Design the thigh of a 2 kg walking robot: it holds the hip and knee servos and shields them in front. 1,000 a year. Datum: hip axis along x at y = z = 0, +y back; mm.

- Both servos: 39.7 over the end faces, centred on x = 0, 20 wide, reaching 29.5 from the shaft; M2 threads in both faces, 20 and 27 from the shaft, 7 either side. Turning discs, 19.5 across, start at x = ±21.5.
- The hip servo points straight down.
- Knee shaft: y = 12, z = -62. Its servo points up, leaning 20 degrees forward. A plug 10 wide leaves its front at shaft height.
- Hip yoke: a flat web 38 wide, underside 23.5 above the hip axis. Below that stand two nuts, 6.3 across and 1.5 high, at x = ±6.5, y = 0, and two screw heads, 4.7 across and 1.4 high, at x = 0, y = ±13. The thigh swings 100 degrees forward and 45 back under it.
- A lead needs tying beside the hip servo at y = 15, z = -23.
- Each servo stalls at 2.45 N m.

The two servos nearly touch, about 2 mm apart, so one channel can hold both, screwed to both ends of each. It is 1.5 mm 5052 aluminium, laser-cut and folded, 40 mm inside. At stall each M2 screw carries 2.45 / (8 × 0.0078) = 39 N.

The front leans 20 degrees, parallel to the knee servo. Carried on straight up to the top of the hip servo, it would stand 29 mm from the hip axis and strike the yoke's web at 23.5. So it turns back at a crease. With the thigh 100 degrees forward, this is 1.5 mm under the web and 0.65 mm from the web's nuts, the tightest place. The lower end stops 4.6 mm above the knee's plug.

The sides cover only the screw holes and the metal between them, and keep clear of the discs. Two short bends join each side to the front, with an open slot between. A lobe at the back edge, with one slot, takes the cable tie.

The model, in build123d:

```python
"""Thigh. About the hip pitch axis: a channel for two servos, whose front turns back above the crease."""

import math
from build123d import *

T = 1.5
THICK = 2
BEND = 2 * T
M2_CLEAR = 2.2
SERVO_NEAR = 10
SERVO_HALF = 19.5
SEAT = 20  # the inner face of each side, from the middle
MOUNT_NEAR, MOUNT_FAR, MOUNT_Y = 20, 27, 7
MOUNTS = [(x, y) for x in (MOUNT_NEAR, MOUNT_FAR) for y in (-MOUNT_Y, MOUNT_Y)]
LEAD_D = 1.8
TIE_SLOT = (T, 3)
TIE_LOOP = (3 * LEAD_D + 0.2, THICK + LEAD_D)  # round a strip of sheet and the lead on it
TIE_SPAN = TIE_LOOP[0] + T  # between the middles of two slots
THIGH_TIE = (15.2, -23)
THIGH_DROP = 62
KNEE_Y = 12
THIGH_LEAN = 20
PROW = (-21, -8.5)  # y and z of the thigh's crease from the hip pitch axis
THIGH_BRIDGES = [(3, 12), (43, 52)]  # where the sides join the front, down from the crease
X = Vector(1, 0, 0)


def sin(degrees):
    return math.sin(math.radians(degrees))


def cos(degrees):
    return math.cos(math.radians(degrees))


def at_x(x):
    return Plane.YZ.offset(x)


def both_sides(half):
    """A whole outline from its right half."""
    return half + [(-c[0], *c[1:]) for c in reversed(half)]


def outline(corners, mode=Mode.ADD):
    """A polygon in the open sketch; a corner's third number is its radius."""
    with BuildSketch() as drawn:
        Polygon(*[c[:2] for c in corners], align=None)
        for x, y, radius in (c for c in corners if len(c) == 3):
            fillet(drawn.vertices().sort_by_distance((x, y, 0))[0], radius)
    add(drawn.sketch, mode=mode)


def holes(points, d):
    with Locations(*points):
        Circle(d / 2, mode=Mode.SUBTRACT)


def setback(angle, t=T):
    """From the sharp outer corner to where a bend of that angle begins."""
    return 2 * t * sin(angle / 2) / cos(angle / 2)


def bend(start, end, one, other, t=T):
    """The bend along the outer corner from start to end, between two walls that run off along one and other."""
    along, angle = Vector(end) - Vector(start), 180 - one.get_angle(other)
    inward = (other - one * other.dot(one)).normalized()
    edge = Vector(start) + one * setback(angle, t)
    with BuildSketch(Plane(edge, along, along.cross(inward))) as section:
        Rectangle(along.length, t, align=Align.MIN)
    revolve(section.sketch, Axis(edge + inward * 2 * t, inward.cross(one)), angle)


THIGH_DOWN, THIGH_IN = Vector(0, sin(THIGH_LEAN), -cos(THIGH_LEAN)), Vector(0, cos(THIGH_LEAN), sin(THIGH_LEAN))


def on_thigh(down, inward):
    """y and z of a place below the thigh's crease and behind its front."""
    return tuple(Vector(0, *PROW) + THIGH_DOWN * down + THIGH_IN * inward)[1:]


def on_knee_servo(up, back):
    return tuple(Vector(0, KNEE_Y, -THIGH_DROP) - THIGH_DOWN * up + THIGH_IN * back)[1:]


x, crease, start = SEAT + T, Vector(0, *PROW), setback(2 * THIGH_LEAN)
(first, _), (_, last) = THIGH_BRIDGES
up, back = Vector(0, sin(THIGH_LEAN), cos(THIGH_LEAN)), THIGH_TIE[0] + TIE_LOOP[0] / 2
with BuildPart() as part:
    with BuildSketch(Plane(crease, X, -THIGH_IN)):
        outline(both_sides([(x - BEND, -last), (x - BEND, -start)]))
    extrude(amount=-T)
    bend(crease - X * (x - BEND), crease + X * (x - BEND), THIGH_DOWN, up)
    with BuildSketch(Plane(crease, X, X.cross(up))):
        length = (SERVO_NEAR - PROW[1]) / cos(THIGH_LEAN)
        outline(both_sides([(x - BEND, start), (x - BEND, 4), (SERVO_HALF, 7), (SERVO_HALF, length, 1)]))
    extrude(amount=-T)
    for a, b in THIGH_BRIDGES:
        bend(crease + X * x + THIGH_DOWN * a, crease + X * x + THIGH_DOWN * b, -X, THIGH_IN)
    with BuildSketch(at_x(x)):
        outline([on_thigh(first, BEND), (*on_thigh(first, 7), 2), (-7, -14, 3), (11, -14, 3), (back, -19, 2), (back, -28, 5),
                 (*on_knee_servo(15, 11), 3), (*on_knee_servo(15, -2), 2), (*on_thigh(last, 7), 2), on_thigh(last, BEND)])
        with Locations((THIGH_TIE[0] - TIE_SPAN / 2, THIGH_TIE[1])):  # its tie goes round the edge
            Rectangle(*TIE_SLOT, mode=Mode.SUBTRACT)
        holes([(y, -z) for z, y in MOUNTS] + [on_knee_servo(*m) for m in MOUNTS], M2_CLEAR)
    extrude(amount=-T)
    mirror(about=Plane.YZ)

result = part.part
```
